A plywood pen arm, 2 mm thick, rides on two upright 2 mm steel rods in a children's drawing machine. Something has to set its height on each rod.

- Five are used per machine, so 100,000 a year.
- It is pushed along the rod by a child's fingers, stays where it is left, and can be moved many times. It carries only the arm's weight, about 0.1 N.
- On one rod the arm has a 2.1 mm hole. On the other it has a slot 3 mm wide, in which the rod may lie 0.5 mm off centre. The arm must not drop over the piece in either place.
- The shorter rod ends 3.9 mm above the arm, and 0.15 mm of play is wanted under the piece there.
- It should be easy to see and pick up.

Friction alone can hold 0.1 N, so a plain ring with a tight bore is enough, and it needs no screw. LDPE is soft: a 1.9 mm bore stretches over the 2 mm rod, grips it, and still slides under the fingers. A hard plastic with the same interference would be stiff to move.

The ring is 5.2 mm across. With the rod 0.5 mm off centre, the slot's far edge is 2.0 mm from the rod's axis. The ring's flat top reaches 2.3 mm, so it still carries the arm on both sides.

It is 3 mm high, which leaves 0.75 mm of the short rod showing above it. Both ends of the bore have a 0.3 mm lead-in, so it goes on either way up. One outer edge is rounded by 0.3 mm. It is moulded in orange.

The model, in FreeCAD:

```python
"""Collar."""

import FreeCAD as App
import Part
from FreeCAD import Vector

COLLAR_BORE = 1.9  # soft polyethylene takes a tighter fit
LEAD_IN = 0.3
COLLAR_D, COLLAR_H = 5.2, 3


def rims(part, diameter, *heights):
    """The circular edges of that diameter at those heights."""
    return [
        e
        for e in part.Edges
        if isinstance(e.Curve, Part.Circle)
        and abs(2 * e.Curve.Radius - diameter) < 1e-3
        and any(abs(e.Curve.Center.z - z) < 1e-3 for z in heights)
    ]


collar = Part.makeCylinder(COLLAR_D / 2, COLLAR_H)
collar = collar.cut(Part.makeCylinder(COLLAR_BORE / 2, COLLAR_H + 2, Vector(0, 0, -1)))
collar = collar.makeChamfer(LEAD_IN, rims(collar, COLLAR_BORE, 0, COLLAR_H))
collar = collar.makeFillet(LEAD_IN, rims(collar, COLLAR_D, COLLAR_H))

result = collar
Part.show(result)
```
